This holder carries the still half of a spin coater's rotary vacuum seal and must come out sideways for the yearly seal change. Depths in mm below the turning seal face:

- Carrier above: bore 36, ending at 1. Two M3 cone-point screws enter it 2.5 above the face, 30° either side of the right.
- Carbon cup: disc 22 x 3, underside at 4.5, needing 2 of sink. Stem 5.94, ending at 26.5; it brings 5 W and the chuck's static charge. Slots at radius 9.5, front and rear, take 4 mm shoulder screws against turning.
- Spring: 11 outside, 8 long, on a washer 12 x 1.6. Stem's O-ring: 6 x 1.5.
- Hose: G1/8 fitting, facing rearward. It must fall to a trap inlet at 37.5.
- Pan: at 56, with a leak hole 21.5 left of the axis. To the right, posts leave 39 either side. Past them, from 82 off the axis, lies the controller board, its top at 46 without its parts.

It holds -85 kPa and meets resist and solvents. 200 a year.

Service shapes the outside. A 35.97 mm spigot, only 6 mm high, centres the housing in the carrier. The body ends 39 mm below the seal face, 17 mm above the pan, so it can drop 6 mm out of the carrier and slide out between the posts, where it is lifted over the controller board. Two dimples in the spigot take the set screws.

It is turned from 6061-T6, with spigot, pockets and guide in one chucking so that the cup stands true, then anodised. The guide and both dimples are masked and stay bare: the oxide insulates, and the static charge must leave through the stem and the set screws before it can spark in solvent vapour. Aluminium leads the seal's 5 W away.

Inside, a 27 mm pocket has its floor 2 mm under the cup's disc. A 12.5 mm well holds washer and spring. The O-ring's 8.6 mm seat leaves 1.33 mm for a 1.5 mm cord, a squeeze of 11% that seals and lets the cup float. A 6 mm guide, 10.5 mm long, takes the stem.

The port lies 31 mm down, 6.5 mm above the trap's inlet, so liquid runs off. A 3 mm weep on the left lets a leak out of the well over the pan's leak hole.

CAD program (OpenSCAD, mm):

```openscad
// Seal housing. It drops out of the carrier and leaves by the service side, so that the cup is changed with the spindle in place.
// z = 0 lies 116 above the turning seal face; x runs to the right, the service side, and y to the rear.

$fn = 96;
eps = 0.01;

PITCH = [[3, 0.5], [4, 0.7], [5, 0.8], [6, 1], [8, 1.25]];
DRILL_POINT = 0.3;  // length of a point of 118 degrees, in diameters
G18 = [9.73, 0.907];
HOUSING_L = 70;
SHIELD_T = 12;
SHIELD_Z = -HOUSING_L - SHIELD_T;
SHAFT_FOOT = -112;
CONE_H = 4;
CUP_T = 3;
CUP_NOSE_H = 1.5;
CUP_Z = SHAFT_FOOT - CONE_H - CUP_NOSE_H - CUP_T;
CUP_STEM_D = 6;
CUP_FLOAT = 2;
CUP_RING_SEAT = [8.6, 2];  // squeezes the O-ring 11%; it is of 60 Shore A, and has PFPE grease
SEAL_PIN_R = 9.5;
SEAL_PIN_TAP = [3, 6];
SEAL_SPRING_L = 8;
SEAL_WASHER = [6.4, 12, 1.6];
SEAL_ROOM_Z = SHIELD_Z - 28;
SEAL_STEP_Z = CUP_Z - CUP_FLOAT;
SEAL_FLOOR_Z = CUP_Z - SEAL_SPRING_L - SEAL_WASHER[2];
SEAL_BODY_D = 43;
SEAL_POCKET_D = 27;
SEAL_WELL_D = 12.5;
SEAL_PORT_Z = -147;
SEAL_FOOT_Z = -155;
SEAL_FLATS = 28;
SEAL_FLATS_H = 19;
SEAL_JOINT_Z = SEAL_ROOM_Z - 7;
SEAL_SPIGOT_D = 36;
SEAL_SPIGOT_H = 6;
SEAL_SCREW_ANGLES = [-30, 30];
DIMPLE_D = 2.6;
DIMPLE_PILOT = [1, 1.5];
WEEP_D = 3;
WEEP_Z = SEAL_FLOOR_Z + 2;
PORT_THREAD_L = 7.5;
SEAL_PORT_DEPTH = (SEAL_FLATS + CUP_STEM_D) / 2;

function core_size(d, pitch) = round(10 * (d - pitch)) / 10;
function tap_hole_depth(depth, pitch) = round(10 * (depth + 3 * pitch)) / 10;

// A hole that ends in the drill's point, running down z.
module drill(d, depth) {
    rotate_extrude()
        polygon([[0, eps], [d / 2, eps], [d / 2, -depth], [0, -depth - DRILL_POINT * d]]);
}

// A flat-bottomed hole.
module bore(d, depth) {
    translate([0, 0, -depth])
        cylinder(d = d, h = depth + eps);
}

// A blind thread, drilled three pitches deeper.
module tap(d, depth) {
    pitch = lookup(d, PITCH);
    bore(d, depth);
    drill(core_size(d, pitch), tap_hole_depth(depth, pitch));
}

body = SEAL_BODY_D / 2;
pocket = SEAL_POCKET_D / 2;
well = SEAL_WELL_D / 2;
seat = CUP_RING_SEAT[0] / 2;
guide = CUP_STEM_D / 2;
spigot = SEAL_SPIGOT_D / 2 - 0.015;
top = SEAL_JOINT_Z + SEAL_SPIGOT_H;
seat_z = SEAL_FLOOR_Z - CUP_RING_SEAT[1];

module turned_body() {
    rotate_extrude()
        polygon([
            [pocket, top], [spigot - 0.5, top], [spigot, top - 0.5], [spigot, SEAL_JOINT_Z],
            [body, SEAL_JOINT_Z], [body, SEAL_FOOT_Z], [0, SEAL_FOOT_Z], [0, SEAL_PORT_Z],
            [guide, SEAL_PORT_Z], [guide, seat_z], [seat, seat_z], [seat, SEAL_FLOOR_Z],
            [well, SEAL_FLOOR_Z], [well, SEAL_STEP_Z], [pocket, SEAL_STEP_Z]
        ]);
}

difference() {
    turned_body();

    // flats
    for (side = [0, 1])
        mirror([0, side, 0])
            translate([-body, SEAL_FLATS / 2, SEAL_FOOT_Z - eps])
                cube([SEAL_BODY_D, 10, SEAL_FLATS_H + eps]);

    // port
    translate([0, SEAL_FLATS / 2, SEAL_PORT_Z])
        rotate([-90, 0, 0]) {
            bore(G18[0], PORT_THREAD_L);
            drill(core_size(G18[0], G18[1]), SEAL_PORT_DEPTH);
        }

    // pins
    for (y = [-SEAL_PIN_R, SEAL_PIN_R])
        translate([0, y, SEAL_STEP_Z])
            tap(SEAL_PIN_TAP[0], SEAL_PIN_TAP[1]);

    // weep hole
    translate([-body, 0, WEEP_Z])
        rotate([0, -90, 0])
            bore(WEEP_D, body);

    // dimples for the screws
    for (angle = SEAL_SCREW_ANGLES)
        rotate([0, 0, angle])
            translate([SEAL_SPIGOT_D / 2, 0, (SEAL_ROOM_Z + SEAL_JOINT_Z) / 2])
                rotate([0, 90, 0]) {
                    translate([0, 0, -DIMPLE_D / 2])
                        cylinder(r1 = 0, r2 = DIMPLE_D / 2, h = DIMPLE_D / 2);
                    drill(DIMPLE_PILOT[0], DIMPLE_PILOT[1]);
                }
}
```
